This is the key that starts a test on a hand-held inspection probe. The operator finds it by feel and presses it with a finger of the hand that holds the probe.

Heights are from the top of the switch's dome, at rest. The switch is 5.2 mm square; its dome is 2.4 mm across on top, trips at 2.6 N and goes down 0.25 mm onto the body. The cover's outer face is at 2.6 mm. Its opening is 5.0 x 11.6 mm with 1.2 mm corners, centred over the dome. Inside, the opening widens to 6.8 x 13.4 mm up to a ceiling at 1.45 mm.

The key must stand at least 2 mm proud of the cover at its highest point, must not fall out, and must never hold the switch down when the cover is screwed on. The mould opens straight. 5,000 a year.

An ABS moulding suits a small cap that must look clean and slide freely. It is 4.6 x 11.2 mm, which leaves 0.2 mm all round in the opening. Its top is arched and rises 2.3 mm above the cover in the middle, so a finger finds the centre, where the switch is.

A flange 0.9 mm wide and 0.9 mm thick keeps the cap in. Its upper face lies 0.25 mm below the cover's ceiling, so tolerances in the stack don't press the dome. A 2 mm pusher stands 0.3 mm below the flange and touches only the dome; after the full 0.25 mm of travel the flange still clears the switch body.

The solid cap would sink as it cools, so two pockets are cored from behind, one on either side of the pusher. They open downward, along the pull. The cap's sides have 1.5° of draft.

The part in FreeCAD (millimetres):

```python
"""Test button. The arched cap is cored from behind, either side of the pusher.

Z = 0 is the flange's upper face, 1.2 above the top of the switch's dome at rest; Z points out of the cover.
TEST_CROWN, FLANGE_Z and PAD_Z are heights over the housing's parting plane, which lies 6.4 below the dome's top.
"""

import math

import FreeCAD as App
import Part
from FreeCAD import Vector

TEST_SIZE = (4.6, 11.2)
TEST_CROWN = 11.3
FLANGE_W = 0.9
FLANGE_T = 0.9
FLANGE_Z = 7.6
PAD_Z = 4.8
BOARD_T = 0.8
SWITCH_H = 0.8
BOARD_Z = PAD_Z + BOARD_T


def rod(d, start, end):
    return Part.makeCylinder(d / 2, end - start, Vector(0, 0, start))


def tapered_block(width, length, radius, height, taper):
    """Block with rounded corners, centred on Z and standing on Z = 0, that narrows upwards."""
    inset = height * math.tan(math.radians(taper))
    x, y = width / 2, length / 2
    cx, cy = x - radius, y - radius
    across = Part.makePolygon([
        Vector(-x, -cy, 0),
        Vector(x, -cy, 0),
        Vector(x - inset, -cy, height),
        Vector(-x + inset, -cy, height),
        Vector(-x, -cy, 0),
    ])
    along = Part.makePolygon([
        Vector(-cx, -y, 0),
        Vector(-cx, y, 0),
        Vector(-cx, y - inset, height),
        Vector(-cx, -y + inset, height),
        Vector(-cx, -y, 0),
    ])
    parts = [
        Part.Face(across).extrude(Vector(0, 2 * cy, 0)),
        Part.Face(along).extrude(Vector(2 * cx, 0, 0)),
    ]
    for px, py, angle in ((cx, cy, 0), (-cx, cy, 90), (-cx, -cy, 180), (cx, -cy, 270)):
        corner = Part.makeCone(radius, radius - inset, height, Vector(0, 0, 0), Vector(0, 0, 1), 90)
        corner.Placement = App.Placement(Vector(px, py, 0), App.Rotation(Vector(0, 0, 1), angle))
        parts.append(corner)
    return parts[0].multiFuse(parts[1:]).removeSplitter()


half, crown, rise = TEST_SIZE[1] / 2, TEST_CROWN - FLANGE_Z, 1.5
left = Vector(-half, -half, crown - rise)
right = Vector(-half, half, crown - rise)
bottom_right = Vector(-half, half + 1, -1)
bottom_left = Vector(-half, -half - 1, -1)
arch_wire = Part.Wire([
    Part.Arc(left, Vector(-half, 0, crown), right).toShape(),
    Part.LineSegment(right, bottom_right).toShape(),
    Part.LineSegment(bottom_right, bottom_left).toShape(),
    Part.LineSegment(bottom_left, left).toShape(),
])
arch = Part.Face(arch_wire).extrude(Vector(2 * half, 0, 0))

cap = tapered_block(TEST_SIZE[0], TEST_SIZE[1], 1, crown + 1, 1.5).common(arch)
top = max(cap.Faces, key=lambda f: f.CenterOfMass.z)
cap = cap.makeFillet(0.5, top.Edges)

flange_x, flange_y = TEST_SIZE[0] + 2 * FLANGE_W, TEST_SIZE[1] + 2 * FLANGE_W
flange = Part.makeBox(flange_x, flange_y, FLANGE_T, Vector(-flange_x / 2, -flange_y / 2, -FLANGE_T))
upright = [e for e in flange.Edges if abs(e.tangentAt(e.FirstParameter).z) > 0.9]
flange = flange.makeFillet(1 + FLANGE_W, upright)

core = tapered_block(2, 3, 0.6, 2.6, 2)
cores = [core.translated(Vector(0, y, -FLANGE_T)) for y in (-5.4 / 2, 5.4 / 2)]

button = cap.fuse(flange)
for c in cores:
    button = button.cut(c)
button = button.fuse(rod(2, BOARD_Z + SWITCH_H - FLANGE_Z, 0)).removeSplitter()

result = button
Part.show(result)
```
